- Clamps the outer ring of a thin bearing in one cheek of a robot's wrist fork, so that the ring can't creep.
- Datum: the bearing's axis and the cheek's outer face. x points to the tool.
- Bearing: 50 × 65 × 7 mm. It stands 1.0 mm proud of the cheek. Its outer ring offers a flat from 61.4 to 65 mm diameter; the inner ring turns and must stay free.
- Cheek: M3 threads, 8 mm deep, at radius 37.5 mm, at ±40° and ±95° from x.
- A belt runs toward −x, within 27 mm of the axis on either side. Its near edge is 3 mm above the cheek.
- A cover's boss begins at x = 35.5.
- No planned axial load beyond the clamping.
- 400 a year.

The cap must press on the bearing and not on the cheek. Its 65.5 mm recess is 0.7 mm deep over a ring that stands 1.0 mm proud, so the cap hangs 0.3 mm off the cheek and the screws' force goes into the ring. The 61.5 mm bore leaves the inner ring free.

A gap of 0.1 mm would be too little. The bearing may be up to 0.12 mm narrower than 7 mm, and the cap would then sit on the cheek and not clamp the ring. I hold the recess's depth to ±0.05 mm, and ask the fork's designer to hold the bearing's seat, 6 mm deep, to the same. At worst the gap is then 0.3 − 0.12 − 0.05 − 0.05 = 0.08 mm.

I cut it from 3.42 mm mild steel by laser, and mill the recess and drill the holes afterwards. Fitted, its top lies 3.7 mm above the cheek, 0.7 mm past the belt's near edge. A closed ring would cross the belt's two runs, so the cap ends at x = −10 and is open behind. There its bore is still 29 mm to each side, clear of the belt.

In front it is cut flat at x = 34.5, 1 mm from the cover's boss. The outside is 84 mm across, which leaves about 3 mm outside the 3.4 mm screw holes. Zinc plating protects it.

CAD program (CadQuery, mm):

```python
"""Bearing cap. Stands just off the cheek, so that its screws clamp the bearing's outer ring on its shoulder; the inner ring floats.
z = 0 is the cap's underside, 0.3 mm above the cheek's outer face."""

import math
import cadquery as cq


def polar(r, angle):
    return r * math.cos(math.radians(angle)), r * math.sin(math.radians(angle))


SIDE_Y = 66
TRUNNION_END = 67
CHEEK_BEARING = (50, 65, 7)
CAP_D, CAP_BORE, CAP_T, CAP_GAP, CAP_ENDS, CAP_SCREWS = 84, 61.5, 3.42, 0.3, (-10, 34.5), [polar(37.5, angle) for angle in (-95, -40, 40, 95)]  # clamps that bearing
CLEAR = {3: 3.4, 4: 4.5, 5: 5.5, 6: 6.6, 8: 9, 10: 11, 12: 13.5}

CAP_RECESS = (CHEEK_BEARING[1] + 0.5, TRUNNION_END - SIDE_Y - CAP_GAP)  # its depth is held to 0.05 either way, so that a narrow bearing is clamped too


def bearing_cap_blank():
    """Open toward the belt, and flat toward the cover's boss."""
    ends = (
        cq.Workplane("XY")
        .box(CAP_ENDS[1] - CAP_ENDS[0], 2 * CAP_D, CAP_T, centered=(False, True, False))
        .translate((CAP_ENDS[0], 0, 0))
    )
    return cq.Workplane("XY").circle(CAP_D / 2).circle(CAP_BORE / 2).extrude(CAP_T).intersect(ends)


cap = (
    bearing_cap_blank()
    .faces(">Z").workplane(origin=(0, 0, CAP_T))
    .pushPoints(CAP_SCREWS).hole(CLEAR[3])
    .cut(cq.Workplane("XY").circle(CAP_RECESS[0] / 2).extrude(CAP_RECESS[1]))
)

result = cap
```
